- The soft outside of a fishing reel's crank knob, held by fingers and thumb that are wet and slimy.
- It goes over a hard nylon core. Datum: the core's lower end.
- Core: a foot 13.4 mm across and 3 mm high; an 11 mm stem up to 61 mm; a cross blade 70 mm long and 3 mm thick between 35 and 59.5 mm, with ribs up to 4.5 mm high on both faces.
- At the stem's end a 9.9 mm plastic cap closes the screw hole. The grip must hold it and let it be prised out.
- The hand pulls with up to 93 N in any direction while the knob turns, for long spells.
- Fish slime, salt, sun.
- 5,000 a year.

A hand that pulls 93 N for minutes wants area, so the head is a rounded bar, 82 mm long, 35 mm deep and 19 mm thick at the middle, thinner toward the ends. The fingers close round the stem under it.

I mould it in TPE straight over the core, which then needs no glue. The rubber wraps the blade and fills the spaces between its ribs, so it cannot turn or pull off. Over the ribs it is about 2 to 3.5 mm thick, and 1.2 to 1.9 mm on the stem, where it starts flush with the core's foot.

Twenty-four shallow dimples, 0.5 to 0.9 mm deep, give slimy fingers an edge to hold. They lie on the two broad faces, so the halves of the mould release them.

Above the stem the hole is 9.6 mm, so the rubber grips the 9.9 mm cap by its own stretch.

The model, in CadQuery:

```python
"""Knob grip."""

from math import copysign, cos, radians, sin
import cadquery as cq

JOURNAL_ROOT = 8.2
JOURNAL_D = 6
JOURNAL_L = 32
KNOB_FLOAT = 0.3
KNOB_NECK_H = 3
STEM_D = 13.4
STEM_TOP_D = 14.8
STEM_BLEND = 2.5
KNOB_ROWS = ((0, 30, 65.5, 9.5), (9, 30.6, 64.8, 9.4), (18, 32.6, 62.8, 8.8), (27, 35.6, 59.6, 7.8), (34, 38.2, 56.4, 6.6),
             (38, 39.8, 54.4, 5.4), (40.2, 41.4, 52.8, 3.8), (41.2, 44, 50.2, 1.7))  # x, near edge, far edge, half thickness
DIMPLES = ((32.5, 49, 4), (26, 53.8, 2.2), (24.5, 44.8, 2.4), (19.5, 51.2, 2.2), (13, 55.6, 2), (15.5, 42.8, 2.2))  # x, z, two thirds of the cutting ball's radius
CORE_D, CORE_L, CORE_BORE, BLADE_L, BLADE_T = 11, 61, 7.6, 70, 3
KNOB_SEAT = 9.6
KNOB_MIDDLE, RIB_T, RIBS = 47.5, 2.2, ((9, 20, 6), (15, 19, 5.7), (21, 16, 5.2), (27, 12, 4.5))  # x, length, height


def polar(r, angle):
    return r * cos(radians(angle)), r * sin(radians(angle))


def cone(d0, z0, d1, z1):
    return cq.Workplane(obj=cq.Solid.makeCone(d0 / 2, d1 / 2, z1 - z0, cq.Vector(0, 0, z0)))


def knob_bore(end):
    """The room for spindle, screw and cap."""
    return (
        cone(JOURNAL_ROOT, 0, JOURNAL_D, JOURNAL_L)
        .union(cone(CORE_BORE, JOURNAL_L - KNOB_FLOAT, CORE_BORE + (CORE_L - JOURNAL_L + KNOB_FLOAT) / 50, CORE_L))
        .union(cone(KNOB_SEAT, CORE_L, KNOB_SEAT + (end - CORE_L) / 50, end))
    )


def knob_skeleton():
    half = [(10, 35), (BLADE_L / 2, 43), (BLADE_L / 2, 51), (14, CORE_L - 1.5)]
    blade = (
        cq.Workplane("XZ", origin=(0, BLADE_T / 2, 0))
        .polyline(half + [(-x, z) for x, z in half[::-1]])
        .close()
        .extrude(BLADE_T)
        .edges("|Y and (<Z or >Z)")
        .fillet(3)
        .edges("|Y and (<X or >X)")
        .fillet(2)
    )
    body = (
        cq.Workplane("XY")
        .circle(STEM_D / 2)
        .extrude(KNOB_NECK_H)
        .union(cq.Workplane("XY").circle(CORE_D / 2).extrude(CORE_L))
        .union(blade)
    )
    for x, length, height in RIBS:  # keep the rubber evenly thick
        ribs = (
            cq.Workplane("XZ")
            .pushPoints([(x, KNOB_MIDDLE), (-x, KNOB_MIDDLE)])
            .rect(RIB_T, length)
            .extrude(height, taper=1.5)
        )
        body = body.union(ribs).union(ribs.mirror("XZ"))
    return body


def knob_skin():
    def section(x, z0, z1, half):
        full = lambda v: copysign(abs(v) ** 0.85, v)
        points = [
            cq.Vector(x, half * full(c), (z0 + z1) / 2 + (z1 - z0) / 2 * full(s))
            for c, s in (polar(1, a) for a in range(0, 360, 30))
        ]
        return cq.Wire.assembleEdges([cq.Edge.makeSpline(points, periodic=True, parameters=list(range(13)))])

    rows = [(-x, *rest) for x, *rest in KNOB_ROWS[:0:-1]] + list(KNOB_ROWS)
    head = cq.Solid.makeLoft([section(*row) for row in rows])
    surface = cq.Workplane(obj=head).faces("%BSPLINE").val()

    body = cq.Workplane(obj=head)
    for x, z, r in DIMPLES:
        for end, side in ((1, 1), (1, -1), (-1, 1), (-1, -1)):
            ray = cq.Edge.makeLine(cq.Vector(end * x, 0, z), cq.Vector(end * x, 20 * side, z))
            at = max((v.Center() for v in ray.intersect(head).Vertices()), key=lambda hit: side * hit.y)
            centre = at + surface.normalAt(at) * (1.5 * r - 0.25 * r ** 0.9)
            ball = cq.Workplane("XY").sphere(1.5 * r).rotate((0, 0, 0), (0, 0, 1), 90 * side)
            body = body.cut(ball.translate(centre))

    neck_top = KNOB_ROWS[0][1] + 9
    return (
        body.union(cone(STEM_D, KNOB_NECK_H, STEM_TOP_D + 0.5, neck_top))
        .edges(cq.selectors.BoxSelector((-9, -9, 20), (9, 9, neck_top)))
        .fillet(STEM_BLEND)
    )


result = knob_skin().cut(knob_skeleton()).cut(knob_bore(CORE_L + 10))
```
